A hip bracket is screwed to the polypropylene shell of an exoskeleton, with an aluminium plate on the inside. The M5 screws loosen if the plastic creeps, and they can tear sideways through it. Please design the piece that goes into the wall round each screw and prevents both.

The wall is faced to 4 mm at this place, and its hole can be bored to suit you. The nearest other screw is 20 mm away. Each screw clamps with about 5 kN. The hip's peak torque of 64 N m is shared by four screws, 25.8 mm from their common centre, so each pushes sideways with 620 N. The piece must stay in the shell while bracket and plate are fitted. We need 240 a year.

A bare M5 screw would press on the wall with 620 / (5 x 4) = 31 MPa, about where polypropylene yields. A sleeve 12 mm across and 3.8 mm long brings that down to 620 / (12 x 3.8) = 14 MPa.

The length is the main choice. At 3.8 mm the sleeve is 0.2 mm shorter than the wall. The screw first squeezes the plastic by that much, so the shell is gripped, and then bracket and plate seat on metal. The clamp force puts 5,000 / 93 = 54 MPa on the ring, which 7075-T6 bears without creeping.

It is turned from bar, with a 5.2 mm bore for the screw. The outside is 12.05 mm for a 12 mm hole, so it stays in by its press fit, and a 0.3 mm chamfer at one end leads it in.

The model, in CadQuery:

```python
"""Shell sleeve."""

import cadquery as cq

LEAD = 0.3  # lead-in chamfer
SLEEVE_D, SLEEVE_L = 12, 3.8  # pressed into the shell and shorter than its wall, so that the screws grip the plastic without crushing it
SLEEVE_BORE = 5.2

result = (
    cq.Workplane("XY")
    .circle(SLEEVE_D / 2 + 0.025)
    .circle(SLEEVE_BORE / 2)
    .extrude(SLEEVE_L)
    .faces("<Z")
    .edges(cq.selectors.RadiusNthSelector(-1))
    .chamfer(LEAD)
)
```
